This panel closes the starboard wing of a flooded underwater vehicle, from the back panel round the wing tip (x = −371) to the skid. Taking x to port from the centre plane, y aft and z up, it meets the back panel's edge, which runs from (−176, −22) to x = −122 between y = 40 and 268 and out to x = −213 at y = 358; a thruster spigot 128 mm across passes through it on an axis through (−227, 128, 232), leaning 34° outward, and the skid covers x = −276 to −353, with 3.5 mm screws at x = −346, z = 11, y = 98 and 310. Lips of the nose and stern panels support its ends, it sees knocks on deck but no pressure difference, and 30 are needed a year.

The panel wraps round the wing tip, yet a sideways pull finds no undercut: the skin leans about 18° to it at the back seam and still about 13° at the foot. One thermoforming mould will do, with 3 mm ASA, as there is no pressure to carry.

The outline and the thruster hole are cut along the thruster's axis. The hole is 129.2 mm, which leaves 0.6 mm round the spigot, and it stays round when seen along that axis.

A gap of 2.8 mm is left to the back panel. The front edge lies 10 mm behind the nose outline at the seam and 27 mm at the tip. The foot is cut by a plane tilted 30° through x = −334, z = 7, so nearly all of the raw edge is hidden under the skid. Two 4 mm holes pass the skid's screws.

The model, in CadQuery:

```python
"""Starboard flank."""

import math
import cadquery as cq

SKIN = 3
FIT = 0.6  # room round what passes through a panel
SECTION = [(0, 291, 1, 0), (62, 287, 1, 0), (123, 274, 0.9, 0), (182, 250, 0.6, 0), (237, 218, 0.3, 0), (287, 179, 0.2, 0), (328, 135, 0.1, 0),
           (356, 96, 0, 0), (370, 66, 0, 0), (372, 42, 0, 0), (361, 20, 0, 0), (341, 7, 0, 0), (315, 4, 0, 0), (289, 8, 0, 0), (265, 23, 0, 8),
           (239, 47, 0, 38), (205, 80, 0, 72), (164, 108, 0, 90), (115, 131, 0, 76), (60, 146, 0, 60), (0, 152, 0, 54)]
CAMBER, CAMBER_Y, CAMBER_R = 9, 170, 3750  # the back is an arc along the hull
RISE_FROM, RISE_TO = 370, 620  # the belly sweeps up into the tail
STATIONS = range(-130, 821, 50)
BOW = (-103, 1, ((260, 41), (0, 52), (210, -41), (0, 70)))
STERN = (758, -1, ((0, 12), (105, 65), (0, 305), (110, -65), (0, 80)))
PANEL_BACK, FLANK_BACK = 9, 26  # how far the panels' edges lie behind the face
SEAM = [(176, -22), (122, 40), (122, 268), (213, 358), (213, 500)]  # between upper shell and flank
SEAM_GAP = 2.8
FLANK_FOOT = (334, 0, 7)
FOOT_CUT = 30
SKID_SCREW_Z = 10
SHOULDER = (227, 128, 232)
SHOULDER_TILT = 34
RIM_SPIGOT = 128
KEEL_Y = (98, 310)


def smooth(ring, times):
    """A closed control polygon refined toward its cubic B-spline."""
    for _ in range(times):
        trios = zip(ring[-1:] + ring[:-1], ring, ring[1:] + ring[:1])
        ring = [p for a, b, c in trios for p in (tuple((u + 6 * v + w) / 8 for u, v, w in zip(a, b, c)), tuple((v + w) / 2 for v, w in zip(b, c)))]
    return ring


RING = smooth(SECTION + [(-x, *rest) for x, *rest in SECTION[-2:0:-1]], 2)
HALF = len(RING) // 2
TIP = max(range(HALF), key=lambda k: RING[k][0])
SOLE = min(range(HALF), key=lambda k: RING[k][1])


def hull_at(k, y, inset=0.0):
    """Point k of the section at y, inset from the outer skin, and the way out of the hull there."""
    t = min(max((y - RISE_FROM) / (RISE_TO - RISE_FROM), 0), 1)
    camber, rise = CAMBER - (y - CAMBER_Y) ** 2 / (2 * CAMBER_R), t * t * (3 - 2 * t)
    a, b, c = (cq.Vector(x, y, z + up * camber + lift * rise) for x, z, up, lift in (RING[(k + i) % len(RING)] for i in (-1, 0, 1)))
    way = ((c - b).normalized() + (b - a).normalized()).normalized()
    out, (*_, up, lift) = cq.Vector(-way.z, 0, way.x), RING[k % len(RING)]
    slope = out.z * (lift * 6 * t * (1 - t) / (RISE_TO - RISE_FROM) - up * (y - CAMBER_Y) / CAMBER_R)
    return b - out * (inset * math.hypot(1, slope)), out


def skin_at(x, y):
    """The point of the back at x and y."""
    run = [hull_at(k, y)[0] for k in range(TIP)]
    i = min(max(sum(p.x <= x for p in run), 1), len(run) - 1)
    p, q = run[i - 1], run[i]
    return cq.Vector(x, y, p.z + (q.z - p.z) * (x - p.x) / (q.x - p.x))


def curve(points):
    return cq.Edge.makeSpline(points, parameters=list(range(len(points))))


def band(first, last, outer=0.0, inner=SKIN, stations=STATIONS):
    """A strip of the skin along the hull, between two points of the section."""
    wires = []
    for y in stations:
        a, b = ([hull_at(k, y, inset)[0] for k in range(first, last + 1, 2)] for inset in (outer, inner))
        wires.append(cq.Wire.assembleEdges([curve(a), cq.Edge.makeLine(a[-1], b[-1]), curve(b[::-1]), cq.Edge.makeLine(b[0], a[0])]))
    return cq.Workplane(obj=cq.Solid.makeLoft(wires))


def plan(lines, depth, steps=40):
    """Each arc or line of half a plan, at a depth inside it, as points (x, y)."""
    start, inward, legs = lines
    x, y, heading, out = 0, 0, 0, []
    for radius, amount in legs:
        turn, leg = math.radians(amount) if radius else 0, []
        for i in range(steps + 1):
            h = heading + turn * i / steps
            if radius:
                r = math.copysign(radius, turn)
                u, v = x + r * (math.sin(h) - math.sin(heading)), y - r * (math.cos(h) - math.cos(heading))
            else:
                u, v = x + amount * i / steps * math.cos(h), y + amount * i / steps * math.sin(h)
            leg.append((u - depth * math.sin(h), start + inward * (v + depth * math.cos(h))))
        x, y, heading = u, v, h
        out.append(leg)
    return out


def plan_at(lines, depth, x):
    """y of a plan at x."""
    run = [p for leg in plan(lines, round(depth, 1)) for p in leg[:-1]]
    i = min(sum(p[0] <= x for p in run), len(run) - 1)
    (x0, y0), (x1, y1) = run[i - 1], run[i]
    return y0 + (y1 - y0) * (x - x0) / (x1 - x0)


def flank_outline():
    """The flank's edge as seen along the shoulder thruster."""
    view = cq.Plane(cq.Location(SHOULDER, (0, SHOULDER_TILT, 0)))

    def seen(x, y):
        p = view.toLocalCoords(skin_at(x, y))
        return p.x, p.y

    def edge(lines, start, depth):
        xs = [start + (352 - start) * i / 14 for i in range(15)]
        return [seen(x, plan_at(lines, depth(i / 14), x)) for i, x in enumerate(xs)]

    front = edge(BOW, SEAM[0][0] + SEAM_GAP, lambda t: PANEL_BACK + 1 + (FLANK_BACK - PANEL_BACK) * t * t * (3 - 2 * t))
    rear = edge(STERN, SEAM[-1][0] + SEAM_GAP, lambda t: PANEL_BACK + 1)
    bends = [seen(x + SEAM_GAP, y + shift) for (x, y), shift in zip(SEAM[1:4], (1, -1, -1))]
    middle = seen((SEAM[2][0] + SEAM[3][0]) / 2 + SEAM_GAP, (SEAM[2][1] + SEAM[3][1]) / 2 - 1)
    corner = view.toWorldCoords((*bends[2], 60 - 400 / 2)).toTuple()
    return (
        cq.Workplane(view)
        .workplane(offset=60)
        .spline(front)
        .lineTo(300, front[-1][1])
        .lineTo(300, rear[-1][1])
        .lineTo(*rear[-1])
        .spline(rear[::-1])
        .lineTo(*bends[2])
        .threePointArc(middle, bends[1])
        .lineTo(*bends[0])
        .close()
        .moveTo(0, 0)
        .circle(RIM_SPIGOT / 2 + FIT)
        .extrude(-400)
        .edges(cq.selectors.NearestToPointSelector(corner))
        .fillet(12)
    )


above_foot = cq.Workplane(cq.Plane(cq.Location(FLANK_FOOT, (0, FOOT_CUT, 0)))).box(1200, 1200, 600, centered=(True, True, False))
flank = band(6, SOLE, stations=STATIONS[1:14]).intersect(flank_outline()).intersect(above_foot)

# screws into the skid
skid_level = min(range(TIP, SOLE), key=lambda k: abs(RING[k][1] - SKID_SCREW_Z))
for y in KEEL_Y:
    point, out = hull_at(skid_level, y)
    flank = flank.cut(cq.Workplane(cq.Plane(origin=point, normal=out)).circle(4 / 2).extrude(SKIN + 3, both=True))

result = flank.mirror("YZ")
```
